Three of these hinge on a hub to make a folding impeller, Ø114 mm when open, that drives thin liquid downward at 1,725 rpm, turning clockwise seen from above. Each swings on a Ø4 mm tangential pin, 15 mm from the shaft's axis, in a fork with a 5.6 mm gap and rounded cheeks, 12 mm wide overall and 5 mm in radius; the gap's flat root stands 5 mm inside the pin and reaches from 5 mm above it to the hub's foot 7 mm below, and must stop the blade both level and hanging parallel to the shaft. Hanging, the set must slip down and up through a 52.5 mm bore without being folded by hand; open, each takes about 20 N of upward thrust in water, detergents or solvents, and 3,000 are used a year.

This blade must pump when level and wrap round the shaft when it hangs. Such a twisted shape suits investment casting in 316, which the liquids don't attack; only the pin hole is drilled.

**Section:** 2 mm thick and up to 29 mm wide, pitched at 34° and hollow underneath to push liquid down. The 2.5 mm camber lets the leading edge meet the liquid at only 13°. Hanging, that edge lies 23.6 mm from the shaft's axis, inside the bore's 26.2 mm.

**Plan:** the leading edge tapers toward the tip, so the bore's rim folds the blade on the way in. Sloping shoulders and heel do so on the way out. The plate starts 8 mm from the pin, 1 mm clear of the hub's foot when hanging.

**Eye:** 5 mm wide with a 4.3 mm hole, loose enough to drop freely. One flat on the heel stops the blade level, another underneath stops it hanging. The heel is as high as the leading edge, so the casting gate on it can be cut off flush. A tapering shank leads from eye to plate.

The model, in CadQuery:

```python
"""Wide blade."""

from math import cos, hypot, radians, sin, sqrt, tan
import cadquery as cq

COLLAR_BELOW = 7
IMPELLER_D = 114
PIN_R = 15
PIN_D = 4
FORK_R = 5
EYE_W, EYE_R, EYE_HOLE = 5, 4.5, PIN_D + 0.3
HEEL_STOP, HEEL_FLAT = 3.5, (-1.5, 4.5)  # height of the heel's stop face; the ends of its top, to which a ramp leads
BLADE_T, BLADE_ROOT, SHANK_H, SHANK_END = 2, COLLAR_BELOW + 1, 7, 26
WIDE_BLADE = (27, 2.5, 34, 3), [(15, -12), (24, -12), (42, -7, 3), (45, 15), (14, 15)]


def blade_section(chord, camber, pitch, trail):
    """A blade's section, in the YZ plane about its pin. It leads at -y and is hollow underneath, to pump downward."""
    x, y, t = chord / 2, -camber, BLADE_T / 2
    radius = (x**2 + camber**2) / (2 * camber)
    nx, ny = x / radius, (radius - camber) / radius  # across the plate at its trailing edge
    a = radians(pitch)
    plane = cq.Plane(origin=(0, trail, 0), xDir=(0, cos(a), -sin(a)), normal=(1, 0, 0))
    return (
        cq.Workplane(plane)
        .moveTo(-x - t * nx, y + t * ny)
        .threePointArc((0, t), (x + t * nx, y + t * ny))
        .threePointArc((x + t * ny, y - t * nx), (x - t * nx, y - t * ny))
        .threePointArc((0, -t), (-x + t * nx, y - t * ny))
        .threePointArc((-x - t * ny, y - t * nx), (-x - t * nx, y + t * ny))
        .close()
    )


def heel_top(chord, camber, pitch, trail):
    """The heel is no lower than the leading edge, so that the gate on it can be cut off flush."""
    a = radians(pitch)
    return max(FORK_R, chord / 2 * sin(a) - camber * cos(a) + BLADE_T / 2)


def make_blade(section, plan):
    """Investment-cast blade, open along +x about its pin. Its tapered leading edge folds it on the way in through the bore, its sloping heel and shoulders on the way out."""
    half, high, heel, slope, trail = EYE_W / 2, SHANK_H / 2, heel_top(*section), tan(radians(section[2])), section[3]

    points = [(BLADE_ROOT, -half - 0.5), *plan, (BLADE_ROOT, half + 0.5)]
    outline = cq.Workplane("XY").polyline([p[:2] for p in points]).close().extrude(IMPELLER_D / 2, both=True)
    for u, v, r in (p for p in points if len(p) == 3):
        outline = outline.edges(cq.selectors.NearestToPointSelector((u, v, 0))).fillet(r)
    sweep_circle = cq.Workplane("XY", origin=(-PIN_R, 0, 0)).circle(IMPELLER_D / 2).extrude(IMPELLER_D / 2, both=True)
    plate = blade_section(*section).extrude(IMPELLER_D / 2).intersect(outline).intersect(sweep_circle)

    # The eye has two flats that meet the fork's root: the heel stops it level, the underside folded
    eye = (
        cq.Workplane("XZ")
        .moveTo(-FORK_R, 2)
        .lineTo(-EYE_R, 0)
        .threePointArc((-EYE_R / sqrt(2), -EYE_R / sqrt(2)), (0, -EYE_R))
        .lineTo(2, -FORK_R)
        .lineTo(COLLAR_BELOW, -FORK_R)
        .lineTo(COLLAR_BELOW, high)
        .lineTo(HEEL_FLAT[1], heel)
        .lineTo(HEEL_FLAT[0], heel)
        .lineTo(-FORK_R, HEEL_STOP)
        .close()
        .extrude(half, both=True)
    )
    eye = eye.edges("|Y").edges(">Z").fillet(2)
    eye = eye.edges("|Y").edges("<X").edges(">Z").fillet(0.5)

    # The shank twists from the eye into the plate
    shank = (
        cq.Workplane("YZ", origin=(COLLAR_BELOW, 0, 0))
        .polyline([(-half, -high), (half, -high), (half, high), (-half, high)])
        .close()
        .workplane(offset=SHANK_END - COLLAR_BELOW)
        .polyline([(y + trail, z - y * slope) for y, z in ((-2, -0.5), (2, -0.5), (2, 0.5), (-2, 0.5))])
        .close()
        .loft()
    )

    pin_hole = cq.Workplane("XZ").circle(EYE_HOLE / 2).extrude(half, both=True)
    return plate.union(shank).union(eye).cut(pin_hole)


result = make_blade(*WIDE_BLADE)
```
